- Needed: 1,800 a year, six per drone.
- Upper half of the clamp that holds a drone's arm to its hub.
- Datum: the arm tube's axis, at the middle of the clamp; x along the arm, z up.
- The tube is carbon, 30 mm outside with a 1.5 mm wall. It starts at x = -23 and runs outward.
- A lower half mirrors this part below the axis. It has 4.5 mm clearance holes at x ±17, y ±19.5.
- The hub's upper plate lies flat at z = 19, with 4.5 mm holes at the same four places.
- Full thrust lifts the arm with 84 N and bends it with 45 N m at the clamp.
- Neighbouring clamps and the canopy leave room for 50 mm along the arm and 60 mm across.

The clamp must grip a thin carbon tube without crushing it, and hold 45 N m. I mill the cap from 6061 bar, with a 30 mm half bore that fits the tube all along. The cap stops 0.3 mm above the axis, so that the screws close it on the tube and not on the other half.

The four holes are tapped M4 right through in one pass, since threads cut from both sides would not meet in step. Each takes two screws: those from below shut the clamp, and short ones from above hold the plate. At 2 N m each, four screws give about 10 kN. Over a length of 46 mm the seat then stays loaded up to 10 kN x 46 / 6 = 77 N m.

The width of 48 mm is needed only at the screws. Between them I cut the sides away to a 24 mm waist, which saves weight and leaves a bridge over the top of the tube, 4 mm thick at its crown.

The model, in CadQuery:

```python
"""Root cap."""

import cadquery as cq

TUBE_D = 30
DECK = 19
ROOT_L = 46
ROOT_W = 48
ROOT_SPLIT = 0.3
ROOT_WAIST_L = 22
ROOT_WAIST_W = 24
ROOT_HOLES = [(x, y) for x in (-17, 17) for y in (-19.5, 19.5)]
hole = 4

waist = (
    cq.Workplane("XY", origin=(0, 0, ROOT_SPLIT))
    .pushPoints([(0, y * (ROOT_WAIST_W + ROOT_W) / 2) for y in (-1, 1)])
    .rect(ROOT_WAIST_L, ROOT_W)
    .extrude(DECK - ROOT_SPLIT)
    .edges("|Z")
    .fillet(4.5)
)
tube = cq.Workplane("YZ").circle(TUBE_D / 2).extrude(ROOT_L / 2, both=True)

half = (
    cq.Workplane("XY", origin=(0, 0, ROOT_SPLIT))
    .rect(ROOT_L, ROOT_W)
    .extrude(DECK - ROOT_SPLIT)
    .edges("|Z")
    .fillet(3.5)
    .faces(">Z")
    .workplane(origin=(0, 0, DECK))
    .pushPoints(ROOT_HOLES)
    .hole(hole)
    .cut(waist)
    .cut(tube)
)

result = half
```
